A shaft coupling turns at up to 3,000 rpm in an open well in the top of a motor housing. Please design the lid that keeps fingers, cables and dropped screws out.

Measure from the housing's bearing face towards the motor, and sideways from the shaft's centre line. The housing's top is flat, 46 mm wide, and ends at 62.5 mm. The well is 24 mm wide and runs from 14 to 54.5 mm. M3 threads, 7 mm deep, lie at 29 mm, 17.5 mm each side. Another cover lies on the same face and ends at 13 mm.

The coupling stays 11 mm below the top. Expect a thumb's push, about 50 N. The lid comes off whenever the coupling's set screws are tightened. Dry workshop; 15 a year.

Since the coupling runs 11 mm down, a flat lid clears it and needs no fold. It is laser-cut from 1.52 mm 5052 aluminium.

The lid runs from 14 to 60.5 mm, 46.5 mm long. That closes the well up to its inner end, leaves 1 mm to the neighbouring cover, and stops 2 mm short of the motor face. At 45 mm wide it stays 0.5 mm inside the housing's edges and reaches 10.5 mm past the well on each side.

A 50 N thumb in the middle of the 24 mm span, carried by a strip only 20 mm wide, gives 6 x 50 x 24 / (4 x 20 x 1.52²), about 39 MPa, which this sheet bears easily.

Two 3.4 mm holes match the M3 threads. Two screws are enough for so small a lid and quick to undo for the set screws. The corners have a 2 mm radius.

The model, in CadQuery:

```python
"""Coupling cover. x = 0 is the housing's bearing face and the motor lies towards -x, so the brief's distances are negative here; z = 0 is the housing's top."""

import cadquery as cq

SIDES = (-1, 1)
CLEAR = {3: 3.4, 4: 4.5, 5: 5.5, 6: 6.6, 8: 9}
COVER_T = 1.52
BED_FRONT = -23
HOUSING_L = 62.5
HOUSING_FLANGE = 14
COUPLING_COVER_FIX = [(-29, s * 17.5) for s in SIDES]

x0, x1 = 2 - HOUSING_L, -HOUSING_FLANGE
y0, y1 = BED_FRONT + 0.5, -BED_FRONT - 0.5
t = COVER_T
holes = COUPLING_COVER_FIX
d = CLEAR[3]

panel = (
    cq.Workplane("XY")
    .center((x0 + x1) / 2, (y0 + y1) / 2)
    .rect(x1 - x0, y1 - y0)
    .extrude(t)
    .edges("|Z")
    .fillet(2)
)

result = panel.cut(cq.Workplane("XY").pushPoints(holes).circle(d / 2).extrude(t))
```
